The floor of a round-ended dining cabinet carries 25 kg of dishes between two 18 mm partitions centred 488 mm either side of the middle, may sag 5 mm there, and sees room humidity of 40 to 60%; 400 are needed a year. From the middle of its back edge, which meets a 22 mm thick back frame, the shut doors' backs lie 398 mm forward and turn the corners at 280 mm radius about points 497 mm sideways and 118 mm forward. Below, four leg plates of 90 x 50 mm, centred under the partitions 32 and 363.5 mm forward, each offer two slots for M6 bolts, 7 mm wide and 12 mm long from front to back, 60 mm apart lengthwise and may bring 50 Nm from a snagged foot; above, four magnetic catches, with screws 35 mm apart, are centred 43 mm sideways and 384.5 mm forward, and 538.7 and 381.1 mm, the outer pair turned 9 degrees to follow the curve.

The board must span 976 mm between leg lines and give the legs a firm hold. I use edge-glued acacia, 18 mm thick, grain lengthwise. Under 250 N it sags 5 x 250 x 976³ / (384 x 10,000 x 192,000) = 1.6 mm.

The outline is 1,549 x 395.5 mm with front corners of 277.5 mm radius, so it stays 2.5 mm behind the doors all round. It is routed to shape and its exposed edges are eased 2 mm.

Three 8 mm dowels locate each partition. Their holes are 12 mm deep and leave a third of the board. The back edge takes four more, 20 mm deep.

Pushed lengthwise, a snagged foot pulls its outer bolt with about 50,000 x 75 / (75² + 15²) = 640 N. Pushed forward or back, it tips the plate over a long edge, 25 mm from both bolts, and pulls each with up to 50,000 / (2 x 25) = 1,000 N. Wood screws would work loose, so the underside has 9.5 mm holes, 14 mm deep, for M6 screw-in inserts 12 mm long. Small pilot holes place the catches.

CAD program (CadQuery, mm):

```python
"""Bottom."""

import math

import cadquery as cq

RIGHT, LEFT = 1, -1
SIDES = (RIGHT, LEFT)
BOARD, FRAME, EASE = 18, 22, 2  # thickness of panels and of rails; radius of eased edges
BAY = 479  # half the centre opening
PART_X = BAY + BOARD / 2
END_X, END_Y = BAY + BOARD, -118  # centre of the curved end
DOOR_R = 300
DOOR_T = 20
CLEAR = 2.5
INNER_R = DOOR_R - DOOR_T
CASE_R = INNER_R - CLEAR
FRONT, CASE_X = END_Y - CASE_R, END_X + CASE_R
DOWEL = 8
IN_FACE = 12
IN_EDGE = 20
PART_Y = (-50, -200, -345)
PAIR = (-25, 25)
BOTTOM_X = 400
STAVE_A = 6  # degrees of arc in each strip of wood that makes up a curved door's bend; the last strip has twice as much
CATCH_A = 90 - 1.5 * STAVE_A
EAR_X = 17.5
LOW_CATCH_X = 43
SMALL_PILOT = (2, 12.5)
LEG_IN = 32
LEG_Y = (FRONT + LEG_IN, -LEG_IN)
LEG_BOLT_X = (-30, 30)
INSERT_L = 12
INSERT_PILOT = 9.5


def flat_catch_ears(side):
    return [(side * (LOW_CATCH_X + x), FRONT + FRAME / 2) for x in (-EAR_X, EAR_X)]


def curved_catch_ears(side):
    """The 0.1 mm is for the flat steel disc on the door, which touches the door's hollow back only by its rim."""
    r = INNER_R - 0.1 - CLEAR - FRAME / 2
    a = math.radians(CATCH_A)
    return [
        (side * (END_X + r * math.cos(a) + x * math.sin(a)), END_Y - r * math.sin(a) + x * math.cos(a))
        for x in (-EAR_X, EAR_X)
    ]


top = cq.Workplane("XY", origin=(0, 0, BOARD / 2))
underside = cq.Workplane("XY", origin=(0, 0, -BOARD / 2))
back = cq.Workplane("XZ")

bottom = (
    cq.Workplane("XY", origin=(0, FRONT, 0))
    .box(2 * CASE_X, -FRONT, BOARD, centered=(True, False, True))
    .edges("|Z and <Y")
    .fillet(CASE_R)
)

# The upper and lower edges, but for those against the back frame
bottom = bottom.faces("|Z").edges("not >Y").fillet(EASE)

bottom = (
    bottom.copyWorkplane(top)
    .pushPoints([(s * PART_X, y) for s in SIDES for y in PART_Y])
    .hole(DOWEL, IN_FACE)
    .copyWorkplane(back)
    .pushPoints([(s * BOTTOM_X + x, 0) for s in SIDES for x in PAIR])
    .circle(DOWEL / 2)
    .cutBlind(IN_EDGE)
    .copyWorkplane(underside)
    .pushPoints([(s * PART_X + x, y) for s in SIDES for x in LEG_BOLT_X for y in LEG_Y])
    .circle(INSERT_PILOT / 2)
    .cutBlind(INSERT_L + 2)
    .copyWorkplane(top)
    .pushPoints([p for s in SIDES for p in flat_catch_ears(s) + curved_catch_ears(s)])
    .hole(*SMALL_PILOT)
)

result = bottom
```
